A robot ends its match hanging from a fixed round bar, 30 mm thick. This part goes round the bar and is left there by the arm that brought it; a 1.5 mm line then carries the robot from it. Design load 350 N along the line. One a year.

Datum: the axis of the servo that turns the holder; u outward along the arm, v upward.
- The holder takes a straight shank through a channel 20.4 high (v -9.2 to 11.2) and 12.2 wide, from a stop at u -62 to u 14. The shank slides out toward +u. Beside it, on the magnets' side, the holder's plate stands up to v 14.2, and the servo's case up to v 16.6 as the bar comes in.
- Two magnets, 6 x 3 mm, lie flush in the channel's side at u -20 and -34, v 1. They must hold the part with about 10 N.
- The line's loop must fit inside the channel, behind u -43. There the side away from the magnets is open below v 6.2, and the stop below v 2.5: the line leaves that way, and its knot lies outside.

The bar comes in from the tail side, above the shank. Stay below v 110. Keep it light, as the servo is small.

It must slip over a 30 mm bar, carry 350 N, and leave its holder with a light pull. I rout it from 12 mm birch plywood, 126 x 97 mm and about 50 g.

The mouth is 41 mm high, 11 mm more than the bar. The servo's case takes 5.6 mm of that as the bar comes in, which leaves 5.4 mm. A tip 21 mm wide keeps the bar in. The shank is 20 mm high, which leaves 0.4 mm in the channel. At worst the bar lies against the outer limb. The load then runs to the eye at u -52 and passes 45.5 mm from the shank's centre: 350 x 45.5 / 800 mm³ = 20 MPa, plus 1.2 MPa of tension.

Two 6.1 mm pockets, 3 deep, take magnets opposite the holder's. Behind u -43 one face is cut back by 2.5 mm, which gives the loop its room. Inner corners are rounded, by 12 mm where the shank meets the far limb.

The model, in build123d:

```python
"""Hook."""

from build123d import *

m4_clear = 4.5
magnet_l = 3
magnet_hole = 6.1
hook_t = 12
hook_eye = (-52, 1)
hook_tail, shank_under, shank_top, hook_throat = -62, -9, 11, (41, 26)
hook_magnets = [(-20, 1), (-34, 1)]
tail_rebate = 2.5
tail_rebate_to = -43
CUT = Mode.SUBTRACT


def outline(corners, plane=Plane.XY):
    """A polygon; a third number rounds that corner."""
    with BuildSketch(plane) as sketch:
        Polygon(*[c[:2] for c in corners], align=None)
        for x, y, r in (c for c in corners if len(c) == 3):
            fillet(sketch.vertices().sort_by_distance((x, y, 0))[0], r)
    return sketch.sketch


with BuildPart() as hook:
    with BuildSketch():
        add(outline([(hook_tail, shank_under, 8), (64, shank_under, 14), (64, 88, 18), (-25, 88, 16), (-25, 52, 8), (-4, 52, 4), (-4, 69, 4), (hook_throat[0], 69, 10), (hook_throat[0], shank_top, 12), (hook_tail, shank_top, 8)]))
        with Locations(hook_eye):
            Circle(m4_clear / 2, mode=CUT)  # the winch line is tied here
    extrude(amount=hook_t / 2, both=True)
    with Locations((tail_rebate_to, 0, hook_t / 2)):
        Box(30, 30, tail_rebate, align=(Align.MAX, Align.CENTER, Align.MAX), mode=CUT)  # room for the line's loop inside the holder
    with Locations([(*at, hook_t / 2) for at in hook_magnets]):
        Hole(magnet_hole / 2, magnet_l)

result = hook.part
```
